We need the hollow pivot on which a lamp's head turns. Heights run up from the outer face of the swivel's collar.

The neck's sleeve has a cone mouth at 5.4, 16.2 mm across, 12 degrees to the axis, then a 12 mm bore to 40.5. An M4 screw reaches in at 34.5 to 4.6 mm from the axis; it must limit the turn to 284 degrees and hold the head if the collar comes off. A washer presses up at 4.0 with 345 N; it and the collar have 14.3 mm bores.

From −3 down come three sheets, 4.1 mm in all, with holes of at least 12.4 mm, two with a flat 5.2 mm from the centre, then a 6 mm M12 x 1 nut.

Hold 1.3 N m at 0.18 friction. Wiring of 4.5 mm passes through a bush for a 7 mm bore. 3,000 a year.

An M12 x 1 thread, 11 mm long, takes the 4.1 mm of sheet and the 6 mm nut. A flat 5 mm from the axis keys it in the two shaped holes, so turning the head cannot slacken the nut. Over the 7 mm bore the flat still leaves 1.5 mm of wall.

The stub above the thread is 14 mm, the most that the collar lets past. It therefore bears on the head's top with a ring only 0.8 mm wide round most of the hole.

Upwards, a 12 degree cone carries the drag: 0.18 × 345 × 0.00705 / sin 12° = 2.1 N m. An 11.92 mm journal guides it to 39 mm. A milled groove, 5 mm wide and closed to the bore, takes the stop screw; its one tooth ends the turn, and its sides carry the head when the collar is off.

I turn it from free-cutting steel bar and mill the groove and flat.

The part in FreeCAD (millimetres):

```python
"""Neck spigot."""

from math import cos, radians, sin, tan

import FreeCAD as App
import Part
from FreeCAD import Vector

BORE_CHAMFER = 0.6
LIP = 2
BREAK = 0.5
STUB_D, FLANGE_D, MOUTH, MOUTH_D, GRIP_CONE = 14, 16.5, 5.4, 16.2, 12
WAVE_H = 1.5
TAB_WASHER_T = 0.5
JOURNAL_D = 12
JOURNAL_PLAY = 0.08
JOURNAL_END = 39
CORD_BORE = 7
GROOVE_D, GROOVE_W, GROOVE_CUTTER, GROOVE_END = 8.8, 5, 8, 36  # the stop screw runs in it; the cutter's centre stops so many degrees from the tooth's middle
NECK_STUB = 3
STOP_AT = 34.5
NECK_THREAD = 12
NECK_THREAD_L = 11
NECK_FLAT = 5


def tangent(angle):
    return tan(radians(angle))


def polar(r, angle):
    return Vector(r * cos(radians(angle)), r * sin(radians(angle)), 0)


def turned(profile):
    """A body of revolution about z, from the (diameter, z) corners of its section."""
    points = [Vector(d / 2, 0, z) for d, z in profile]
    section = Part.Face(Part.makePolygon(points + points[:1]))
    return section.revolve(Vector(0, 0, 0), Vector(0, 0, 1), 360)


SPIGOT_SHOULDER = LIP + WAVE_H + TAB_WASHER_T


def cone_z(d):
    return MOUTH + (MOUTH_D - d) / 2 / tangent(GRIP_CONE)


def countersunk(bore, end, inward):
    """The corners of a bore's mouth, which is eased for the wires."""
    return [(bore + 2 * BORE_CHAMFER, end), (bore, end + inward * BORE_CHAMFER)]


def spigot_outside(stub):
    """Stub, shoulder, friction cone and journal"""
    journal = JOURNAL_D - JOURNAL_PLAY
    return [(STUB_D, -stub), (STUB_D, SPIGOT_SHOULDER), (FLANGE_D, SPIGOT_SHOULDER), (FLANGE_D, cone_z(FLANGE_D)), (journal, cone_z(journal)),
            (journal, JOURNAL_END - BREAK), (journal - 2 * BREAK, JOURNAL_END)]


GROOVE_PATH_R = (GROOVE_D + GROOVE_CUTTER) / 2


def spigot(tail, stub):
    """The stop screw runs in a groove that is closed to the bore: it ends the turn, and keeps the spigot in when the collar is off."""
    body = turned([*countersunk(CORD_BORE, tail[0][1], 1)[::-1], *tail, *spigot_outside(stub), *countersunk(CORD_BORE, JOURNAL_END, -1)])
    inner = GROOVE_D / 2
    outer = inner + GROOVE_CUTTER
    tip = polar(GROOVE_PATH_R, GROOVE_END) + polar(GROOVE_CUTTER / 2, GROOVE_END - 90)
    arcs = [
        Part.Arc(polar(inner, GROOVE_END), Vector(-inner, 0, 0), polar(inner, -GROOVE_END)),
        Part.Arc(polar(inner, -GROOVE_END), Vector(tip.x, -tip.y, 0), polar(outer, -GROOVE_END)),
        Part.Arc(polar(outer, -GROOVE_END), Vector(-outer, 0, 0), polar(outer, GROOVE_END)),
        Part.Arc(polar(outer, GROOVE_END), tip, polar(inner, GROOVE_END)),
    ]
    groove = Part.Face(Part.Wire([arc.toShape() for arc in arcs])).extrude(Vector(0, 0, GROOVE_W))
    return body.cut(groove.translated(Vector(0, 0, STOP_AT - GROOVE_W / 2)))


NECK_TAIL = [(NECK_THREAD - 1.4, -NECK_STUB - NECK_THREAD_L), (NECK_THREAD, -NECK_STUB - NECK_THREAD_L + 0.7), (NECK_THREAD, -NECK_STUB)]

# the flat keys it in the two sheets whose holes have a flat, so the nut stays tight
flat = Part.makeBox(NECK_THREAD, NECK_THREAD, NECK_THREAD_L, Vector(NECK_FLAT, -NECK_THREAD / 2, -NECK_STUB - NECK_THREAD_L))

result = spigot(NECK_TAIL, NECK_STUB).cut(flat).removeSplitter()
Part.show(result)
```
